Each thigh of an exoskeleton's patient, 140 to 190 mm across, rests against a shell from behind and is held in it by straps. Positions are taken from the thigh's axis, at the shell's mid-height. The shell is carried by an upright 56 mm wide, hollowed to a radius of 92 mm about that axis; it supports the shell from below up to 34 mm above mid-height, and has M4 threads 16 mm to each side and 24 mm above and below. A 6 mm foam liner lies inside, and straps fasten to the outside by hook and loop. The thigh pushes rearward with up to 700 N. The shell must leave the front open for the leg to enter, and fit either leg. We build 60 a year for indoor use.

An open trough lets the leg in from the front. It wraps 150° and is 94 mm high, with corners rounded to 22 mm so that no point presses into the thigh. Printed PA12 gives this curve without a mould.

The outer radius is 92 mm, the same as the upright's hollow. A rearward push therefore presses the shell into its support. When the thigh pulls forward on its straps, the four screws alone hold the shell to the upright. Their heads are countersunk below the inner face, under the liner.

The wings beyond the upright set the thickness. The thigh presses square to their curved face, so it pushes them apart as well as back. If 700 N spreads evenly over the 178 mm width, each wing, 88 mm straight from the upright's edge to its tip, takes about 347 N at 44 mm: 15.3 N·m, without help from the straps. A 4 mm wall would see 61 MPa, against roughly 45 MPa for PA12, and break. The wall is therefore 6 mm thick, and sees 27 MPa at the upright's edge. The upright only backs the shell, so much the same moment runs on between its edges; there two screw heads leave 76 mm of the height, which sees up to 34 MPa. The wall's extra 2 mm lie inside, so the liner's designer is asked for an outer radius of 86 mm instead of 88. The margin is modest, so the shell should be proof-loaded, and also pulled forward by its straps, for which no load is given yet.

It is symmetrical from side to side and serves both legs.

The model, in build123d:

```python
"""Thigh shell. An open trough, for thighs 140 to 190 across. A rearward push presses it against the upright; its screws hold it when the straps pull forward.

The origin lies on the thigh's axis, 202 above the shell's mid-height; x points forward and z up."""

import functools
import math
from typing import NamedTuple
from build123d import *

THIGH = 455
SHANK = 395
ANKLE_Z = 165
THIGH_LEAN = 21
SHANK_LEAN = 20
COLUMN_Y, COLUMN_LEAN = 284, 6
THIGH_CUFF = (16, -146)
THIGH_CUFF_R = 92
THIGH_WRAP = 150
THIGH_SHELL_Z = -202
CLEARANCE = {2.9: 3.4, 3: 3.4, 4: 4.5, 4.8: 5.3, 5: 5.5, 5.5: 6.2, 6: 6.6, 8: 9, 10: 11}
X = Vector(1, 0, 0)
Z = Vector(0, 0, 1)


def polar(r, degrees):
    return r * math.cos(math.radians(degrees)), r * math.sin(math.radians(degrees))


def place(frame, at, z=Z, x=None):
    return frame * Plane(at, x_dir=x, z_dir=z).location


def across(v):
    return Vector(v.X, -v.Y, v.Z)


def opposite(where):
    """The same place on the right side."""
    plane = Plane(where)
    return Plane(across(plane.origin), x_dir=across(plane.x_dir), z_dir=across(plane.z_dir)).location


SHIN = Pos(0, 0, ANKLE_Z) * Rot(0, SHANK_LEAN, 0) * Pos(0, 0, SHANK)
KNEE = SHIN * Rot(0, -SHANK_LEAN - THIGH_LEAN, 0)
HIP = KNEE * Pos(0, 0, THIGH)
SLANT = Pos(0, COLUMN_Y, 0) * Rot(-COLUMN_LEAN, 0, 0)
SLEEVE = HIP * SLANT
THIGH_RING = SLEEVE * Pos(*THIGH_CUFF)


class Screws(NamedTuple):
    """Each place is the top of a flat head, or the face under any other head, and grip is what lies between it and the thread."""

    spec: str
    grip: float
    places: list

    @property
    def d(self):
        return float(self.spec.split()[1].lstrip("M").split("x")[0])

    @property
    def length(self):
        return float(self.spec.split("x")[1])

    @property
    def both(self):
        return self._replace(places=self.places + [opposite(p) for p in self.places])


def screws(spec, grip, frame, head, points):
    return Screws(spec, grip, [place(frame, p, head) for p in points])


CUFF_SCREWS = screws("ISO10642 M4x10", 2.5, THIGH_RING, X, [(4.5 - THIGH_CUFF_R, y, THIGH_SHELL_Z + z) for y in (-16, 16) for z in (-24, 24)])


def outline(*corners):
    """A face through corners (u, v) or (u, v, radius)."""
    spots, stops = [Vector(c[0], c[1]) for c in corners], []
    for k, corner in enumerate(corners):
        here, r = spots[k], corner[2] if len(corner) > 2 else 0
        back, on = (spots[k - 1] - here).normalized(), (spots[(k + 1) % len(spots)] - here).normalized()
        half = math.acos(max(-1, back.dot(on))) / 2
        stops.append((here + back * (r / math.tan(half)), here + (back + on).normalized() * (r / math.sin(half) - r), here + on * (r / math.tan(half))) if r else (here,))
    edges = []
    for this, following in zip(stops, stops[1:] + stops[:1]):
        if len(this) == 3:
            edges.append(Edge.make_three_point_arc(*this))
        if (this[-1] - following[0]).length > 1e-6:
            edges.append(Edge.make_line(this[-1], following[0]))
    face = Face(Wire(edges))
    return face if face.normal_at().Z > 0 else -face


def rect(u0, u1, v0, v1, r=0):
    return outline((u0, v0, r), (u1, v0, r), (u1, v1, r), (u0, v1, r))


def prism(axis, start, end, *faces, at=Location()):
    """Faces extruded from start to end; they are drawn in (y, z) for "x", (x, z) for "y" and (x, y) for "z"."""
    plane = {"x": Plane.YZ.offset(start), "y": Plane.XZ.offset(-end), "z": Plane.XY.offset(start)}[axis]
    with BuildPart(mode=Mode.PRIVATE) as part:
        with BuildSketch(Plane(at * plane.location)):
            add(faces)
        extrude(amount=end - start)
    return part.part


def trim(*sizes, **where):
    add(prism(*sizes, **where), mode=Mode.INTERSECT)


@functools.cache
def revolved(*corners):
    """Corners (r, z) turned about z."""
    with BuildPart(mode=Mode.PRIVATE) as part:
        with BuildSketch(Plane.XZ):
            add(outline(*corners))
        revolve(axis=Axis.Z)
    return part.part


def bore(frame, places, *corners, mode=Mode.SUBTRACT):
    """A turned feature at each place; corners (r, z) run from one end to the other."""
    tool = revolved(*dict.fromkeys([(0, corners[0][1]), *corners, (0, corners[-1][1])]))
    add([frame.inverse() * p * tool for p in places], mode=mode)


def clear(frame, s, sunk=0, depth=None):
    """Clearance holes, countersunk for flat heads, and counterbored so deep."""
    r, end = CLEARANCE[s.d] / 2, -(depth or s.grip + 0.5)
    if s.spec.startswith("ISO10642"):
        head = 1.12 * s.d
        bore(frame, s.places, (head, sunk or 0.5), (head, 0), (r, r - head), (r, end))
    elif sunk:
        head = (max(6.2, 1.5 * s.d + 1.5) if s.spec.startswith("ISO4762") else 2 * s.d + 0.5) / 2
        bore(frame, s.places, (head, sunk), (head, 0), (r, 0), (r, end))
    else:
        bore(frame, s.places, (r, 0), (r, end))


def arc_band(r, t, height, sweep):
    """A strip bent round z, its middle toward +x."""
    with BuildPart() as part:
        with BuildSketch(Plane.XZ.rotated((0, 0, -sweep / 2))):
            add(rect(r, r + t, -height / 2, height / 2))
        revolve(axis=Axis.Z, revolution_arc=sweep)
    return part.part


lip = polar(THIGH_CUFF_R, 180 - THIGH_WRAP / 2)[0]
with BuildPart() as part:
    add(Pos(0, 0, THIGH_SHELL_Z) * Rot(0, 0, 180) * arc_band(THIGH_CUFF_R - 6, 6, 94, 180))  # so thick because the thigh's push spreads the wings
    trim("y", -100, 100, rect(-THIGH_CUFF_R - 30, lip, THIGH_SHELL_Z - 47, THIGH_SHELL_Z + 47, 22))
    clear(THIGH_RING, CUFF_SCREWS, sunk=6, depth=5)

result = part.part
```
